- Follower that lets a turning handle push a sliding latch sheet in an optical module.
- Origin: inner face of the sheet; distances outward, in mm.
- Sheet: 304 stainless, 0 to 0.4, with a 1.1 hole. The stud must sit in it without play and never come out.
- Handle cheek: 0.5 to 1.0, moving out to 1.2 at times, with a slot 1.3 wide that slides along the stud.
- Room: 0.5 inward of the sheet, 1.4 around the axis but only 1.25 toward the module's cover; 1.5 outward.
- Side load from the cheek: 41 N when the handle is forced against its end stop.
- Fitted from the inside, after the handle is in place.
- 400,000 a year, two in each module.

Because it goes in from the inside, the stud has its head there: 2.0 mm across and 0.3 thick, which leaves 0.2 mm to the wall behind. The shank is 1.1 mm and fills the hole. Wire of 304, headed in one blow, suits the shape and welds to the 304 sheet; a laser weld round the head keeps the stud in.

The shank is 1.3 mm long. Its 0.1 mm end chamfer starts at 1.2, so the cheek runs on the full diameter even at its outermost position.

At that position the cheek's middle is 0.55 mm from the sheet's outer face. The bending stress is 41 × 0.55 / 0.131 mm³ = 172 MPa, under the roughly 215 MPa at which soft 304 yields.

The part in CadQuery (millimetres):

```python
"""Cam stud. z = 0 is the sheet's inner face; outward is -z."""

import cadquery as cq

STUD_D = 1.1
STUD_L = 1.3
STUD_HEAD = (2.0, 0.3)

result = (
    cq.Workplane("XZ")
    .moveTo(0, -STUD_L)
    .lineTo(STUD_D / 2 - 0.1, -STUD_L)
    .lineTo(STUD_D / 2, 0.1 - STUD_L)
    .lineTo(STUD_D / 2, 0)
    .lineTo(STUD_HEAD[0] / 2, 0)
    .lineTo(STUD_HEAD[0] / 2, STUD_HEAD[1] - 0.1)
    .tangentArcPoint((STUD_HEAD[0] / 2 - 0.1, STUD_HEAD[1]), relative=False)
    .lineTo(0, STUD_HEAD[1])
    .close()
    .revolve(360, (0, 0, 0), (0, 1, 0))
)
```
